We need the inner gear of an internal gear pump, 600 a year. Its axis lies 10 mm from the rotor's.

The rotor drives it with 11 teeth. Each is a 16 mm round post centred on an 80 mm circle and trimmed to between 65 and 82.26 mm diameter. Opposite the mesh, the gear's tips sweep past a fixed wall of 31.25 mm radius about the gear's own axis, and should nearly seal there. At the mesh they pass just inside the case's bore, 82.5 mm across about the rotor's axis. Endways it has 17.15 mm between the rotor's disc and the head.

It turns on a carbon bush, 26 mm outside with a 0.04 mm press allowance and 15 mm long. Rotor and head are 316 stainless, and only the pumped liquid, at up to 80 °C, lies between. Shaft torque reaches 15 N·m, about 410 N at the teeth. There is no gear-cutting machine in the shop.

Eight teeth suit the 10 mm offset: the rotor's pitch radius becomes 10 x 11/3 = 36.7 mm, within its tooth band. Seven or nine would put it outside.

The flanks are the curve that the rotor's round teeth sweep, with 0.12 mm of clearance on each side. I describe them as arcs, which a CNC milling machine can follow with an end mill.

Soft 316 would gall against a 316 rotor. The gear is therefore 420 bar, hardened after milling and then ground. It resists corrosion less than 316, so harsh liquids need checking.

The tips are 62.26 mm across, 0.12 mm from the wall and, at the mesh, 0.12 mm from the case's bore. Length is 16.96 mm, leaving 0.19 mm of end play in all. At the tooth roots 8.9 mm of metal surrounds the 26 mm bore. A lead-in at one end starts the brittle bush straight.

CAD program (CadQuery, mm):

```python
"""Idler."""

from math import cos, radians, sin
import cadquery as cq

ROTOR_TEETH, IDLER_TEETH, OFFSET, TOOTH_L = 11, 8, 10, 17
RATIO = ROTOR_TEETH / IDLER_TEETH
TOOTH_CIRCLE, TOOTH_D, BACKLASH = 80, 16, 0.24
CASE_BORE = 82.5
TIP_PLAY = 0.24
ROTOR_D = CASE_BORE - TIP_PLAY
IDLER_D, IDLER_L = ROTOR_D - 2 * OFFSET, TOOTH_L - 0.04
IDLER_BORE = 26
LEAD_D, LEAD_L = 0.7, 1.2  # lead-in of the bush's seat: what it adds to the diameter, and its length


def polar(radius, angle):
    """The point at a radius and an angle in degrees, as a complex number."""
    return complex(radius * cos(radians(angle)), radius * sin(radians(angle)))


def flank(turn):
    """Where a rotor tooth touches the idler, that many degrees past full mesh, in the idler's own frame."""
    tooth = polar(TOOTH_CIRCLE / 2, turn)
    toward = OFFSET * RATIO / (RATIO - 1) - tooth  # the normal passes through the pitch point
    touch = tooth + (TOOTH_D + BACKLASH) / 2 * toward / abs(toward)
    return (touch - OFFSET) * polar(1, -turn * RATIO)


def idler_arcs():
    """One pitch of the idler, anticlockwise from a tooth's corner, as arcs through three points."""
    tip = min((k / 100 for k in range(4000, 8000)), key=lambda turn: abs(abs(flank(turn)) - IDLER_D / 2))
    corner = flank(tip) / abs(flank(tip)) * IDLER_D / 2
    side = [flank(turn) for turn in (3.5, 5.5, 7.5, 10, 13, 20, 32, 50)] + [corner]
    pitch = polar(1, 360 / IDLER_TEETH)
    points = side[::-1] + [flank(0)] + [p.conjugate() for p in side] + [IDLER_D / 2 * pitch**0.5, side[-1] * pitch]
    return [[p * pitch**0.5 for p in points[k:k + 3]] for k in range(0, len(points) - 1, 2)]


arcs = idler_arcs()
start = arcs[0][0]
profile = cq.Workplane("XY").moveTo(start.real, start.imag)
for tooth in range(IDLER_TEETH):
    for arc in arcs:
        _, middle, end = [p * polar(1, tooth * 360 / IDLER_TEETH) for p in arc]
        profile = profile.threePointArc((middle.real, middle.imag), (end.real, end.imag))

bore = (
    cq.Workplane("XZ")
    .polyline([
        (0, 0),
        (IDLER_BORE / 2, 0),
        (IDLER_BORE / 2, IDLER_L - LEAD_L),
        ((IDLER_BORE + LEAD_D) / 2, IDLER_L),
        (0, IDLER_L),
    ])
    .close()
    .revolve(360, (0, 0, 0), (0, 1, 0))
)

result = profile.close().extrude(IDLER_L).cut(bore)
```
